Twenty a year, for the lower end of a small coil-over strut on a rover. The part passes the spring's push to a steel clevis.

Everything is on one axis, measured from the end face of the clevis's neck. The neck is 7.9 mm in diameter and 6 mm long, and a 4 mm damper rod rises from it. The spring is 19 mm outside, of 2.3 mm wire, and its last coil bears 0.5 mm below the neck's end. A rubber travel stop, 11 mm across, rests 2.5 mm above the neck's end. The spring pushes with 33 N at rest and 121 N at full travel; allow three times that for a blow. The spring must stay centred and may creep round as it works. Dry sand gets everywhere.

The spring bears lower than the neck's end, so the seat has to sit over the neck like a cap. I turn it from acetal, which lets the steel coil creep round without scoring and needs no grease to catch sand.

An 8.2 mm recess, 4.5 mm deep, drops over the neck, and a 4.1 mm hole passes the rod. Above the recess 2.5 mm of material is left, which puts the rubber stop at its height. That floor bears on about 36 mm² of steel: 121 N gives 3.4 MPa, and a threefold blow 10 MPa.

The spring sits on a 20 mm flange, round a 14 mm spigot that fits its 14.4 mm inside with 0.2 mm a side. The flange is coned underneath, with about 2.5 mm left below the middle of the wire. The spigot's tip is chamfered to lead the spring on.

The part in CadQuery (millimetres):

```python
"""Spring seat. Sits over the clevis's neck.

z runs up the rod from the seat's open lower end, which lies 4.5 mm below the neck's end face.
"""

import cadquery as cq

SLIP = 0.2  # the recess, over the clevis's nominal 8 mm
LEAD = 0.4  # lead-in chamfers
CLEVIS = 8
SEAT_D, SEAT_FACE, SEAT_H, SEAT_SPIGOT, SEAT_RECESS = 20, 4, 7, 14, 4.5
ROD_D = 4

# Half section, as (radius, z) corners
SEAT_SKIN = [
    (5.5, 0),
    (SEAT_D / 2, SEAT_FACE - 1.6),
    (SEAT_D / 2, SEAT_FACE),
    (SEAT_SPIGOT / 2, SEAT_FACE),
    (SEAT_SPIGOT / 2, SEAT_H - LEAD),
    (SEAT_SPIGOT / 2 - LEAD, SEAT_H),
]
SEAT_HOLE, SEAT_BORE = ROD_D + 0.1, CLEVIS + SLIP

result = (
    cq.Workplane("XZ")
    .polyline([(SEAT_HOLE / 2, 0), *SEAT_SKIN, (SEAT_HOLE / 2, SEAT_H)])
    .close()
    .revolve(360, (0, 0, 0), (0, 1, 0))
    .cut(cq.Workplane("XY").circle(SEAT_BORE / 2).extrude(SEAT_RECESS))
)
```
